One sheet of a servo motor's stator core, which is 50 mm long. About a million are needed a year.

- Twelve coils, one round each tooth. A coil has 26 turns of 1.34 mm wire, over 0.25 mm of insulation on the slot's walls.
- The wire is laid by a 2.5 mm needle that enters from the bore and passes between finished coils.
- Rotor: 74.8 mm diameter, eight poles, 3000 rpm. Its field averages about 0.8 T over a tooth pitch.
- Aluminium frame, bore 118 mm. The core must stay tight in it up to 120 °C and pass 16.7 N m.
- One 3 mm pin reaches in from the frame to 57.0 mm from the axis, centred on a tooth, to set the core's angle.
- The sheets must handle as one block before winding.

The field reverses at 4 × 50 = 200 Hz, so the core is thin electrical steel, M400-50A at 0.5. A million a year pays for a progressive die.

The bore is 76, a gap of 0.6 to the rotor. A tooth 11 wide gathers a pitch of 19.9, so it carries 0.8 × 19.9/11 = 1.45 T. Neighbouring teeth peak a third of a cycle apart, so the yoke carries up to 1/√3 = 0.58 of a tooth's flux. It is 5.4 at its narrowest, which makes 0.58 × 1.45 × 11/5.4 = 1.71 T: close to saturation, but M400-50A still carries it. The slot mouth is 3.2, which gives the needle 0.35 a side.

The outside is 118.2. The frame outgrows the steel by 0.00135 a kelvin, so 0.065 of the 0.2 grip remains at 120 °C.

Four half-sheared pegs lock each sheet to the next, and four round grooves take weld seams. The pin's notch is 3.3 wide and ends 0.2 below the pin. Pegs, grooves and notch all lie behind teeth, where the flux divides.

The model, in CadQuery:

```python
"""Stator lamination."""

from math import cos, radians, sin, tan
import cadquery as cq

SHRINK_GRIP = 0.2  # the frame goes on at 180 C, and still grips the stator by 0.07 at 120 C
FRAME_W = 129
BORE_D = 118
PIN_D = 3
PIN_L = 8
PIN_PROUD = 0.5
PIN_PLAY = 0.3
SHEET = 0.5
PEG_D, PEG_H, PEG_GRIP = 2.5, 0.25, 0.02
TEETH, STATOR_BORE, TOOTH_W, TOOTH_TIP, SLOT_MOUTH, SLOT_R, FLOOR_W = 12, 76, 11, 39.6, 3.2, 0.5, 22
SEAMS, SEAM_D, STATOR_PEG_R = 4, 3, 56.2
NOTCH_FLOOR = FRAME_W / 2 + PIN_PROUD - PIN_L - 0.2
LINER = 0.25
WIRE_PITCH = 1.38
LANES = 9
SLOT_FLOOR = TOOTH_TIP + 2 * LINER + LANES * WIRE_PITCH


def swung(point, angle):
    """A point turned about the axis."""
    c, s = cos(radians(angle)), sin(radians(angle))
    return point[0] * c - point[1] * s, point[0] * s + point[1] * c


def mirrored(side):
    """Corners of a shape that is alike on both sides of the y axis."""
    return [*side, *[(-x, y) for x, y in side[::-1]]]


HALF_PITCH = 180 / TEETH


def slot_side():
    """One side of the slot that lies on +y: under the tooth's tip, at its root, and where the floor cuts across to the next tooth."""
    corners = [(TOOTH_W / 2, TOOTH_TIP), (TOOTH_W / 2, SLOT_FLOOR), (FLOOR_W / 2, SLOT_FLOOR)]
    return [swung(corner, HALF_PITCH) for corner in corners]


tip, root, floor = slot_side()
lip = (-SLOT_MOUTH / 2, tip[1] + (-SLOT_MOUTH / 2 - tip[0]) * tan(radians(HALF_PITCH)))

slot = (
    cq.Workplane("XY")
    .polyline(mirrored([(-SLOT_MOUTH / 2, STATOR_BORE / 2 - 1.5), lip, tip, root, floor]))
    .close()
    .extrude(SHEET)
)
slot = slot.edges("|Z").filter(lambda e: abs(e.Center().y - lip[1]) < 0.01).fillet(0.3)
# the tip and root corners lie further out than the ends of the floor
slot = slot.edges("|Z").filter(lambda e: abs(e.Center().x) > abs(floor[0]) + 0.5).fillet(SLOT_R)

notch_top = BORE_D / 2 + 0.6
notch = (
    cq.Workplane("XY")
    .center(0, (NOTCH_FLOOR + notch_top) / 2)
    .rect(PIN_D + PIN_PLAY, notch_top - NOTCH_FLOOR)
    .extrude(SHEET)
    .edges("|Z")
    .fillet(0.3)
)

sheet = (
    cq.Workplane("XY")
    .circle((BORE_D + SHRINK_GRIP) / 2)
    .circle(STATOR_BORE / 2)
    .extrude(SHEET)
)
for k in range(TEETH):
    sheet = sheet.cut(slot.rotate((0, 0, 0), (0, 0, 1), HALF_PITCH + 2 * HALF_PITCH * k))
sheet = sheet.cut(notch)

seam_grooves = (
    cq.Workplane("XY")
    .polarArray(BORE_D / 2 + 0.5, 60, 360, SEAMS)
    .circle(SEAM_D / 2)
    .extrude(SHEET)
)
pegs = (
    cq.Workplane("XY")
    .workplane(offset=SHEET)
    .polarArray(STATOR_PEG_R, 30, 360, 4)
    .circle(PEG_D / 2)
    .extrude(PEG_H)
)
peg_sockets = (
    cq.Workplane("XY")
    .polarArray(STATOR_PEG_R, 30, 360, 4)
    .circle((PEG_D - PEG_GRIP) / 2)
    .extrude(PEG_H)
)

result = sheet.cut(seam_grooves).union(pegs).cut(peg_sockets)
```
